When a robot has lost its position, the fitter turns it by hand until a small dimple on the turning frame stands over a fixed mark on the base. Design that fixed mark.

It stands on a machined iron boss, 26 mm across and solid underneath, whose middle is 249 mm from the turning axis. Heights count from the boss. The frame overhangs it at 72 mm, and the dimple is at 78 mm. A stop pin hangs from the frame and sweeps past on the inner side, from 3 mm upwards and out to a radius of 235 mm. It must never touch.

The mark only has to be read by eye, but it will be knocked and splashed with coolant. One per robot, 1,500 a year.

A plain round post is enough: 22 mm across and 46 mm high, turned from S235 bar and painted.

The stop pin sets the diameter. The post's inner side is at 249 − 11 = 238 mm, 3 mm outside the pin's path. The height brings the top to 32 mm from the dimple, so the eye doesn't have to bridge the full 78 mm, and leaves 26 mm under the frame. A misreading of 1 mm at this radius is about 0.2°.

One M8 screw down the middle holds it. The bore is 9 mm, with a counterbore 15 mm across and 10 mm deep that sinks the 8 mm head below the top. Being round, the post needs no setting when it is screwed down, and a bent one is changed with a single key.

The part in build123d (millimetres):

```python
"""Zero post."""

import math
from collections import namedtuple
from build123d import *

Flat = namedtuple("Flat", "way at size stock corner", defaults=(0,))  # a milled face or pocket: its middle, its two sides, the metal above it
Bore = namedtuple("Bore", "way at d depth cored fit sealed", defaults=(0, True, False))  # a round seat from its mouth; cored: its diameter as cast; sealed: an O-ring is pushed in
Holes = namedtuple("Holes", "way spots d depth kind head", defaults=("drill", None))  # kind: drill, ream, jig ream, tap, fine; head: (d, height) of the counterbore
Slot = namedtuple("Slot", "way at depth angle")  # for a dowel that only clocks, from its mouth; angle: of the line to the pilot or dowel that locates
Groove = namedtuple("Groove", "way level path")  # milled for a 2 mm O-ring; path: its middle line, a diameter or an outline
Round = namedtuple("Round", "outside inside grooves", defaults=((), ()))  # a turned piece: steps of (d, length) from z = 0; grooves (d, z, width)


def ring(radius, angles, centre=(0, 0)):
    return [(centre[0] + radius * math.cos(math.radians(a)), centre[1] + radius * math.sin(math.radians(a))) for a in angles]


def four(u, v, centre=(0, 0)):
    return [(centre[0] + a * u, centre[1] + b * v) for a, b in ((-1, -1), (1, -1), (1, 1), (-1, 1))]


def rect(u0, u1, v0, v1, radius=0):
    return [(u0, v0, radius), (u1, v0, radius), (u1, v1, radius), (u0, v1, radius)]


def inset(points, by):
    """An anticlockwise outline, moved inward."""
    out = []
    for before, (u, v, *radius), after in zip(points[-1:] + points[:-1], points, points[1:] + points[:1]):
        a, b = (Vector(u, v) - Vector(*before[:2])).normalized(), (Vector(*after[:2]) - Vector(u, v)).normalized()
        shift = (a + b) * (by / (1 + a.dot(b)))
        out.append((u - shift.Y, v + shift.X, sum(radius) and max(sum(radius) - by * math.copysign(1, a.cross(b).Z), 2)))
    return out


def length_of(steps):
    return sum(length for _, length in steps)


def on(axis, level, spots):
    """Spots (y, z), (x, z) or (x, y) on the plane across that axis."""
    return [{"X": (level, u, v), "Y": (u, level, v), "Z": (u, v, level)}[axis] for u, v in spots]


LEAD_IN = 0.5
SEAL_LEAD, SEAL_ANGLE = 3.5, math.radians(20)  # the taper that leads an O-ring into a bore
SLIP = 0.04
DOWEL_SLOT = 8 + SLIP, 10  # width and length
ZERO_MARK = 3, 1  # a drilled dimple; two stand side by side when their axis is at 0
DRILL_POINT, MARK_POINT = 140, 118
GROOVE = (2.5, 1.6)
PITCH = {3: 0.5, 4: 0.7, 5: 0.8, 6: 1, 8: 1.25, 10: 1.5, 12: 1.75, 16: 2}
FINE_PITCH = {12: 1.5, 16: 1, 20: 1, 25: 1.5, 80: 2}
KEYWAY = {5: (5, 3, 2.3), 6: (6, 3.5, 2.8), 8: (7, 4, 3.3), 10: (8, 5, 3.3)}  # DIN 6885: key height, depth in the shaft, depth in the hub
ZERO_POST = Round([(22, 46)], [(9, 36), (15, 10)])
WAYS = {"+X": Vector(1, 0, 0), "-X": Vector(-1, 0, 0), "+Y": Vector(0, 1, 0), "-Y": Vector(0, -1, 0), "+Z": Vector(0, 0, 1), "-Z": Vector(0, 0, -1)}


def facing(way, at=(0, 0, 0)):
    return Plane(at, x_dir=(0, 1, 0) if way[1] == "X" else (1, 0, 0), z_dir=WAYS[way])


def corners(points):
    """Each corner (u, v, radius) of a closed outline as (start, middle, end, radius); the radius is negative at a right turn."""
    out = []
    for before, (u, v, *radius), after in zip(points[-1:] + points[:-1], points, points[1:] + points[:1]):
        here = Vector(u, v)
        a, b = (Vector(*before[:2]) - here).normalized(), (Vector(*after[:2]) - here).normalized()
        r, half = sum(radius), math.radians(a.get_angle(b)) / 2
        spots = [here + a * (r / math.tan(half)), here + (a + b).normalized() * (r / math.sin(half) - r), here + b * (r / math.tan(half))] if r else [here] * 3
        out.append((*[(p.X, p.Y) for p in spots], math.copysign(r, b.cross(a).Z)))
    return out


def outline(points, axis="Z", level=0):
    """The face within a rounded outline, across an axis."""
    turns, edges = corners(points), []
    for (start, middle, end, radius), following in zip(turns, turns[1:] + turns[:1]):
        if radius:
            edges.append(Edge.make_three_point_arc(*on(axis, level, [start, middle, end])))
        edges.append(Edge.make_line(*on(axis, level, [end, following[0]])))
    return Face(Wire(edges))


def turned(profile, way="+Z", at=(0, 0, 0), mode=Mode.ADD):
    """Revolves a profile of (radius, height, corner radius)."""
    revolve(facing(way, at) * outline(profile, "Y"), Axis(at, WAYS[way]), mode=mode)


def hole_profile(holes):
    """A thread is plain to its depth, with the tap drill's hole beyond; a reamed hole likewise."""
    r, pitch = holes.d / 2, {"tap": PITCH, "fine": FINE_PITCH}.get(holes.kind, {}).get(holes.d, 0)
    core, run_out = (r - pitch / 2, 2.5 * pitch) if pitch else (r - 0.1, 1) if holes.kind == "ream" else (r, 0)
    core = round(2 * core + 0.01, 1) / 2
    top = [(0, holes.head[1]), (holes.head[0] / 2, holes.head[1]), (holes.head[0] / 2, 0)] if holes.head else [(0, 0)]
    below = [(core, -holes.depth), (core, -holes.depth - run_out)] if run_out else []
    tip = MARK_POINT if holes.d == ZERO_MARK[0] else DRILL_POINT
    return [*top, (r, 0), (r, -holes.depth), *below, (0, -holes.depth - run_out - core / math.tan(math.radians(tip / 2)))]


def middle_line(groove, by=0):
    """The face within a groove's middle line, moved inward."""
    axis = groove.way[1]
    if isinstance(groove.path, list):
        return outline(inset(groove.path, by), axis, groove.level)
    return Face(Wire.make_circle(groove.path / 2 - by, facing(groove.way, *on(axis, groove.level, [(0, 0)]))))


def slot_plane(slot):
    """A slot's mouth, with x along it."""
    return Plane(slot.at, x_dir=on(slot.way[1], 0, ring(1, [slot.angle]))[0], z_dir=WAYS[slot.way])


def slot_room(slot):
    width, length = DOWEL_SLOT
    with BuildPart(mode=Mode.PRIVATE) as room:
        with BuildSketch(slot_plane(slot).offset(-LEAD_IN)) as section:
            SlotOverall(length, width)
        extrude(section.sketch, LEAD_IN - slot.depth)
        extrude(section.sketch, LEAD_IN, taper=-45)
    return room.part


def machine(cuts):
    """Mills, bores, drills and taps the part that is being built."""
    tools = {Bore: [], Holes: []}
    for cut in cuts:
        if isinstance(cut, Flat):
            floor = outline([(*spot, cut.corner) for spot in four(cut.size[0] / 2, cut.size[1] / 2)])
            add(facing(cut.way, cut.at) * Solid.extrude(floor, (0, 0, cut.stock)), mode=Mode.SUBTRACT, clean=False)
        elif isinstance(cut, Groove):
            outer, inner = (Solid.extrude(middle_line(cut, side * GROOVE[0] / 2), WAYS[cut.way] * -GROOVE[1]) for side in (-1, 1))
            add(outer - inner, mode=Mode.SUBTRACT, clean=False)
        elif isinstance(cut, Slot):
            add(slot_room(cut), mode=Mode.SUBTRACT, clean=False)
        elif isinstance(cut, Bore):
            r = cut.d / 2
            mouth = [(r + SEAL_LEAD * math.tan(SEAL_ANGLE), 0), (r, -SEAL_LEAD)] if cut.sealed else [(r + LEAD_IN, 0), (r, -LEAD_IN)] if cut.fit else [(r, 0)]
            tools[Bore].append(facing(cut.way, cut.at) * Solid.revolve(outline([(0, 0), *mouth, (r, -cut.depth), (0, -cut.depth)], "Y"), 360, Axis.Z))
        else:
            tools[Holes] += [facing(cut.way, spot) * Solid.revolve(outline(hole_profile(cut), "Y"), 360, Axis.Z) for spot in cut.spots]
    for some in filter(None, tools.values()):
        add(some, mode=Mode.SUBTRACT, clean=False)


def stepped(steps, side, start=0):
    """The (radius, z) line of a stepped shaft (side 1) or bore (side -1), with a lead-in chamfer on each edge that stands out."""
    line, z, radii = [], start, [-1000 * side, *(d / 2 for d, _ in steps), -1000 * side]
    for before, r, after, (_, length) in zip(radii, radii[1:], radii[2:], steps):
        first, last = (r and (r - other) * side > LEAD_IN + 0.1 for other in (before, after))
        line += [(r - side * LEAD_IN, z), (r, z + LEAD_IN)] if first else [(r, z)]
        z += length
        line += [(r, z - LEAD_IN), (r - side * LEAD_IN, z)] if last else [(r, z)]
    return line


def lathe(piece, start=0):
    turned(stepped(piece.outside, 1, start) + stepped(piece.inside or [(0, length_of(piece.outside))], -1, start)[::-1])
    for d, z, width in piece.grooves:
        turned(rect(d / 2, d / 2 + 3, z, z + width), mode=Mode.SUBTRACT)


def key_floor(key):
    return Plane((key.seat / 2 - KEYWAY[key.width][1], 0, key.z), x_dir=(0, 0, 1), z_dir=(1, 0, 0))


def shaft_keyway(key, shaft=Plane.XY, mode=Mode.SUBTRACT):
    """The keyway of a shaft along z, or the key in it."""
    with BuildSketch(shaft.location * key_floor(key).location) as slot:
        SlotOverall(key.length, key.width)
    extrude(slot.sketch, KEYWAY[key.width][0], mode=mode)


piece = ZERO_POST
holes = ()
keys = ()
start = 0

with BuildPart() as part:
    lathe(piece, start)
    machine(holes)
    for key in keys:
        shaft_keyway(key)

result = part.part
```
